- Joins the outer ends of two wishbones on a robot's front axle and carries the steering pivot of the wheel.
- Datum: lower wishbone pivot, which runs fore and aft. The upper one is parallel, 100 mm above.
- Steering pivot: vertical, 47 mm outboard.
- Wishbone forks: 44.45 mm between cheeks. Flanged bushes, 14 mm outside, are pressed in from both ends; flange, sleeve collar and play take 3.125 mm at each end.
- Steering fork: inner faces 20 and 77 mm up. Bushes 16 mm outside and 20 mm long under the flange, again with 3.125 mm at each end.
- Kerb strike: 3.2 kN rearwards at the steering pivot, 45 mm up.
- Water, grit, salt. 60 a year.

Two parallel bores and a third at right angles to them set the wheel's stance, so I mill the piece from 6061-T6 plate and ream all three to H7. A welded part would pull out of true, and sixty a year don't pay for a forging die.

The forks fix most sizes. Between the wishbone cheeks, 44.45 less twice 3.125 leaves a body 38.2 mm wide; between the steering ears the boss is 50.75 mm tall, which holds both 20 mm bushes end to end with room between.

The spine is 26 mm thick, leaving 6 mm round each 14 mm bore. The kerb twists it by 3.2 kN x 47 mm = 150 N m. The lower end takes 55% of that, which gives about 14 MPa in shear in the solid spine, so the bushes govern and not the strength. Radii of 8 mm ease the boss into the spine. Black anodising guards it against salt.

CAD program (CadQuery, mm):

```python
"""Upright. Joins the wishbones' outer ends and carries the kingpin's bushes.

x runs fore and aft, y points outboard and z up from the ground: the lower wishbone pivot lies at y = 0, z = 165.
"""

import cadquery as cq

ARM_Y = 56
ARM_L = 125
ARM_Z = (165, 265)
BUSH_D, KINGPIN_BUSH_D = 14, 16  # reamed seats, H7
COLLAR_T = 2
FLANGE_T = 1
END_FLOAT = 0.25
PIVOT_END = COLLAR_T + FLANGE_T + END_FLOAT / 2  # from a fork's cheek to this piece
EYE_GAP = 44.45
EYE_W = EYE_GAP - 2 * PIVOT_END
KINGPIN_Y = 228
EAR_Z = (185, 242)
BOSS_Z = (EAR_Z[0] + PIVOT_END, EAR_Z[1] - PIVOT_END)

OUTER_Y = ARM_Y + ARM_L

spine, nose = 13, KINGPIN_Y - OUTER_Y + 15
low, high = ARM_Z[0] - spine, ARM_Z[1] + spine

upright = (
    cq.Workplane("YZ")
    .polyline([
        (-spine, low), (spine, low), (spine, BOSS_Z[0]), (nose, BOSS_Z[0]),
        (nose, BOSS_Z[1]), (spine, BOSS_Z[1]), (spine, high), (-spine, high),
    ])
    .close()
    .extrude(EYE_W / 2, both=True)
)

# inner corners between spine and boss, then the boss's nose, then the spine's ends
upright = (
    upright
    .edges(cq.selectors.BoxSelector((-1, spine - 1, BOSS_Z[0] - 1), (1, spine + 1, BOSS_Z[1] + 1)))
    .fillet(8)
    .edges("|X and >Y")
    .fillet(3)
    .edges("|X and (<Z or >Z)")
    .fillet(12)
)

arm_bores = (
    cq.Workplane("YZ")
    .pushPoints([(0, z) for z in ARM_Z])
    .circle(BUSH_D / 2)
    .extrude(30, both=True)
)
kingpin_bore = (
    cq.Workplane("XY", origin=(0, KINGPIN_Y - OUTER_Y, BOSS_Z[1] + 1))
    .circle(KINGPIN_BUSH_D / 2)
    .extrude(-71)
)

result = upright.cut(arm_bores).cut(kingpin_bore)
```
